This part stands on damp grass or indoor floors on four stick-on rubber feet, 12 mm across and 3 mm thick, and carries a 3.2 kg dog ball launcher; 30,000 are needed a year. From a datum on the ground under the body's centre (x right, y along the throw, z up), two outer shells meet it at a seam about 310 mm wide and 315 mm long, which falls from z 84 in the middle to z 61 at the sides; their bosses for 2.9 mm screws sit at (±37, ±142, 83) and (±134, 22, 61), and the ball chute's at (±28, −42, 65) and (±28, 60, 65). It holds a 70 x 56 x 19 mm battery centred at (−69, −76), underside at z 49, below a clamp screwed down at (−58, −110, 72) and (−58, −42, 72), and lets out water dripping from above z 64 at (0, 2) and (±79.5, −18).

Ten screw points, a battery seat and three drains in one piece call for a moulding. I use ABS with 3 mm walls, drawn upward: the cavity forms the legs and the core forms the inside.

Arches cut the underside into four legs. Each sole has a shallow recess for its foot and two 5 mm drain holes.

The ten posts under the shells and the chute are hollow from below. A screw passes up a 7 mm well and clamps through a 3 mm top, so no screw shows from above. The tops are chamfered so that the bosses ride up on to them. Tabs 3 mm high stand inside the seam and locate the shells.

Three pipes with 10 x 18 mm mouths at z 64 catch the drips and lead them through to the ground. Their bores widen downward, which is also the mould's draft.

The battery lies on ribs with upright horns at its sides and stops at its ends. Two posts with blind pilots take the clamp's screws from above.

The part in CadQuery (millimetres):

```python
"""Base."""

import math
from functools import cache
import cadquery as cq

WALL = 3  # mouldings
RIB = 1.6
GAP = 0.2  # between mouldings
RIB_DRAFT = 0.6
PILOT = 2.3
CLEAR = 3.3
PILOT_DEPTH = 8.5
WELL_D = 7  # sunk screw heads
TILT = 21  # of the rim and the barrel
RIM_Y, RIM_Z, RIM_R = -38, 264, 108.5
RIM_DY, RIM_DZ = RIM_R * math.cos(math.radians(TILT)), RIM_R * math.sin(math.radians(TILT))
SKIN = ((-131, 0, 129, 0, 131), (-153, 57, 156, 61, 155), (-159, 113, 162, 132, 163), (-154, 170, 138, 213, 152),
        (RIM_Y - RIM_DY, RIM_Z - RIM_DZ, RIM_Y + RIM_DY, RIM_Z + RIM_DZ, RIM_R))
SEAM_Z, SEAM_R = 84, 510  # the arched seam between shells and base
SEAM_LOW = 61  # its lowest stretch is level, for the shells' gates
SHELL_LUGS = ((37, -142, 83), (37, 142, 83))
SIDE_LUG = (134, 22, SEAM_LOW + GAP)
CORE = cq.Location((0, RIM_Y, RIM_Z), (TILT, 0, 0))  # u (its y) runs along the barrel, w (its z) up the throat
SOLE_Z, TOE_R = 2, 22
SIDE_ARCH, FRONT_ARCH, REAR_ARCH = (39, 36, 40), (65, 84, 60), (68, 56, 41)
ARCH_Y, ARCH_DIP = 155, 15  # the end arches fall toward the middle
FOOT_X, FOOT_Y, FOOT_D, FOOT_H = 95, 76, 12, 3
DRAINS, DRAIN_D = ((108, 66), (82, 70)), 5  # in each sole
STANDPIPE, STANDPIPE_Z = (10, 18), 64  # bore and top of the pipes that lead the drips of chute and wheel guards out
TAB_ANGLES, TAB_L, TAB_H = (15, 35, 55, 85), 7, 3  # locate the shells
BARREL_W = -155
CHUTE_FOOT_X, CHUTE_FOOT_YS, CHUTE_FOOT_Z = 28, (-42, 60), 65  # in the product's frame
SUMP_Y = 2
WHEEL_X, WHEEL_U = 79.5, 8  # the launch wheels' axes: distance to each side, and place along u
CARRIER_DEPTH = 25.5
SPOUT_R, SPOUT_D, SPOUT_L = 54.5, 5, 8  # the wheel guards' drain spouts: distance from the wheel's axis, bore, length
PACK, PACK_AT = (70, 56, 19), (-69, -76, 49)  # three 18650 cells in series
PAD_SQUEEZED = 4
CLAMP_SPAN = 68
CLAMP_X = -58
CLAMP_POST_D = 10
CLAMP_Z = PACK_AT[2] + PACK[2] + PAD_SQUEEZED


def lean(height, angle=RIB_DRAFT):
    return height * math.tan(math.radians(angle))


def peg(top_d, height):
    """A drafted round boss or hole whose narrow end lies at the origin and which reaches down from it."""
    return cq.Solid.makeCone(top_d / 2 + lean(height), top_d / 2, height, cq.Vector(0, 0, -height))


def blade(length, width, height):
    """A drafted rib whose top lies at the origin, with its length along x and its width along y."""
    return (
        cq.Workplane(origin=(0, 0, -height))
        .rect(length + 2 * lean(height), width + 2 * lean(height))
        .workplane(offset=height)
        .rect(length, width)
        .loft(ruled=True)
        .val()
    )


def row_at(rows, t):
    """The section at t (0 to 1) on the smooth curve through the rows: rear point, front point, half width."""
    n = len(rows) - 1
    weights = [math.prod((t * n - j) / (i - j) for j in range(n + 1) if j != i) for i in range(n + 1)]
    y0, z0, y1, z1, half = (sum(w * v for w, v in zip(weights, column)) for column in zip(*rows))
    return cq.Vector(0, y0, z0), cq.Vector(0, y1, z1), half


@cache
def hull(rows, inset=0, sections=7, points=20):
    """A smooth body lofted through elliptical sections; inset moves its surface inward."""
    wires = []
    for t in (k / (sections - 1) for k in range(sections)):
        rear, front, half = row_at(rows, t)
        d_rear, d_front, d_half = (b - a for a, b in zip(row_at(rows, t - 0.01), row_at(rows, t + 0.01)))
        along = (front - rear).normalized()
        normal = cq.Vector(1, 0, 0).cross(along)
        rear = rear + along * (inset * d_rear.Length / abs(d_rear.dot(normal)))
        front = front - along * (inset * d_front.Length / abs(d_front.dot(normal)))
        half -= inset * math.hypot(1, 2 * d_half / (d_rear + d_front).dot(normal))
        middle, way = (rear + front) * 0.5, (rear - front) * 0.5
        turns = [2 * math.pi * k / points for k in range(points)]
        ring = [middle + way * math.sin(a) - cq.Vector(half * math.cos(a), 0, 0) for a in turns]
        edge = cq.Edge.makeSpline(
            [*ring, ring[0]], tangents=[way, way], parameters=[*turns, 2 * math.pi], scale=False
        )
        wires.append(cq.Wire.assembleEdges([edge]))
    return cq.Solid.makeLoft(wires)


def on_skin(start, way, inset=0):
    """Where a ray from inside the body meets the skin."""
    ray = cq.Edge.makeLine(start, start + way * 300).intersect(hull(SKIN, inset))
    return max((v.Center() for v in ray.Vertices()), key=lambda point: point.dot(way))


def seam_height(x):
    return max(SEAM_Z - SEAM_R + math.sqrt(SEAM_R ** 2 - x ** 2), SEAM_LOW)


def under_seam():
    """All that lies below the seam between shells and base."""
    level = cq.Workplane(origin=(0, 0, SEAM_LOW - 50)).box(500, 500, 100)
    return (
        cq.Workplane("XZ", origin=(0, 0, SEAM_Z - SEAM_R))
        .circle(SEAM_R)
        .extrude(250, both=True)
        .union(level)
    )


def arch(plane, crown, radius, flank, grow=0):
    """A round crown on straight flanks, with its top at crown + grow, drawn on a workplane."""
    a = math.radians(flank)
    x, y = (radius + grow) * math.sin(a), crown - radius + (radius + grow) * math.cos(a)
    foot_x, foot_y = x + 130 * math.cos(a), y - 130 * math.sin(a)
    return (
        plane.moveTo(x, y)
        .threePointArc((0, crown + grow), (-x, y))
        .lineTo(-foot_x, foot_y)
        .lineTo(foot_x, foot_y)
        .close()
    )


@cache
def base_form(inset=0):
    """The body's lower part on its four legs."""
    form = (
        cq.Workplane()
        .box(2 * ARCH_Y + 20, 2 * ARCH_Y + 20, SEAM_Z + 20, centered=(True, True, False))
        .translate((0, 0, SOLE_Z + inset))
        .cut(arch(cq.Workplane("YZ"), *SIDE_ARCH, inset).extrude(200, both=True))
    )
    for side, shape in ((1, FRONT_ARCH), (-1, REAR_ARCH)):
        plane = cq.Workplane("XZ", origin=(0, side * (ARCH_Y + 15), lean(15, ARCH_DIP)))
        face = cq.Face.makeFromWires(arch(plane, *shape, inset).val())
        way = cq.Vector(0, -side, -lean(1, ARCH_DIP)).normalized()
        form = form.cut(cq.Solid.extrudeLinear(face, way * (ARCH_Y + 18)))
    return (
        form.edges("<Z")
        .filter(lambda e: max(abs(e.Center().x), abs(e.Center().y)) < ARCH_Y)
        .fillet(TOE_R - inset)
        .intersect(cq.Workplane(obj=hull(SKIN, inset)))
    )


BASE_WELLS = [(s * x, y, z) for s in (-1, 1) for x, y, z in (*SHELL_LUGS, SIDE_LUG)]
BASE_WELLS += [(s * CHUTE_FOOT_X, y, CHUTE_FOOT_Z) for y in CHUTE_FOOT_YS for s in (1, -1)]
CLAMP_POSTS = [(CLAMP_X, PACK_AT[1] + a * CLAMP_SPAN / 2, CLAMP_Z) for a in (1, -1)]
SPOUT = CORE * cq.Location((0, WHEEL_U - SPOUT_R - SPOUT_D / 2, BARREL_W - CARRIER_DEPTH - SPOUT_L / 2))
SPOUT_Y = SPOUT.toTuple()[0][1]
STANDPIPES = [(0, SUMP_Y), (WHEEL_X, SPOUT_Y), (-WHEEL_X, SPOUT_Y)]


def standpipes(grow=0):
    """The bores of the three standpipes, which widen toward the ground."""
    wider = 2 * grow + 2 * lean(45)
    return (
        cq.Workplane(origin=(0, 0, STANDPIPE_Z - 45))
        .pushPoints(STANDPIPES)
        .slot2D(STANDPIPE[1] + wider, STANDPIPE[0] + wider, 90)
        .extrude(45, taper=RIB_DRAFT)
    )


spots = []
for angle in (a + half for t in TAB_ANGLES for a in (t, -t) for half in (0, 180)):
    way = cq.Vector(math.cos(math.radians(angle)), math.sin(math.radians(angle)), 0)
    z = seam_height(ARCH_Y * way.x)
    spots.append(cq.Location(on_skin(cq.Vector(0, 0, z), way, WALL + GAP).toTuple(), (0, 0, angle)))
tab_feet = [spot * cq.Location((-TAB_L / 2 + 1.5, 0, -0.5)) for spot in spots]
tab_tops = [spot * cq.Location((-TAB_L / 2 + 0.1, 0, TAB_H)) for spot in spots]

# the wells' tops are chamfered, for the shells' lugs to ride up
well = (
    cq.Workplane("XZ")
    .polyline([(0, 0), (WELL_D / 2 + 1, 0), (WELL_D / 2 + 2, -1), (WELL_D / 2 + 2 + lean(59), -60), (0, -60)])
    .close()
    .revolve(360, (0, 0), (0, 1))
    .val()
)

fittings = (
    cq.Workplane()
    .union(cq.Workplane().pushPoints(tab_feet).eachpoint(blade(TAB_L + 3, 1.3, 35)))
    .union(cq.Workplane().pushPoints(tab_tops).eachpoint(blade(TAB_L - 0.4, 1.1, TAB_H + 1)))
    .union(cq.Workplane().pushPoints(BASE_WELLS).eachpoint(well))
    .union(cq.Workplane().pushPoints(CLAMP_POSTS).eachpoint(peg(CLAMP_POST_D, 70)))
    .union(standpipes(RIB))
)

# battery cradle: two bearers with horns, and a stop at each end
cradle = cq.Workplane(origin=PACK_AT)
horns = cq.Workplane(origin=(PACK_AT[0], PACK_AT[1], PACK_AT[2] + 10))
fittings = (
    fittings
    .union(cradle.rarray(PACK[0] - 24, 1, 2, 1).eachpoint(blade(1.4, PACK[1] + 14, PACK_AT[2])))
    .union(horns.rarray(PACK[0] - 24, PACK[1] + 7, 2, 2).eachpoint(blade(1.1, 6, 11)))
    .union(horns.pushPoints([(s * (PACK[0] / 2 + 2.7), -8) for s in (1, -1)]).eachpoint(blade(4, 1.3, 11)))
    .union(cradle.pushPoints([(s * (PACK[0] / 2 - 3.5), -8) for s in (1, -1)]).eachpoint(blade(17, 1.6, PACK_AT[2])))
    .intersect(base_form(WALL / 2))
)

# what is cored into the base from below
well_cores = cq.Workplane().pushPoints([(x, y, z - WALL) for x, y, z in BASE_WELLS]).eachpoint(peg(WELL_D, 60))
post_cores = (
    cq.Workplane()
    .pushPoints([(x, y, z - PILOT_DEPTH - RIB) for x, y, z in CLAMP_POSTS])
    .eachpoint(peg(CLAMP_POST_D - 3.6, 60))
)
feet = cq.Workplane().rarray(2 * FOOT_X, 2 * FOOT_Y, 2, 2).circle(FOOT_D / 2 + GAP).extrude(FOOT_H)
drains = (
    cq.Workplane()
    .pushPoints([(a * x, b * y) for x, y in DRAINS for a in (1, -1) for b in (1, -1)])
    .circle(DRAIN_D / 2)
    .extrude(12)
)

base = (
    base_form()
    .intersect(under_seam())
    .cut(base_form(WALL))
    .union(fittings)
    .cut(well_cores)
    .cut(post_cores)
    .cut(standpipes())
    .pushPoints(BASE_WELLS)
    .hole(CLEAR, WALL + 1)
    .pushPoints(CLAMP_POSTS)
    .hole(PILOT, PILOT_DEPTH)
    .cut(feet)
    .cut(drains)
)

result = base
```
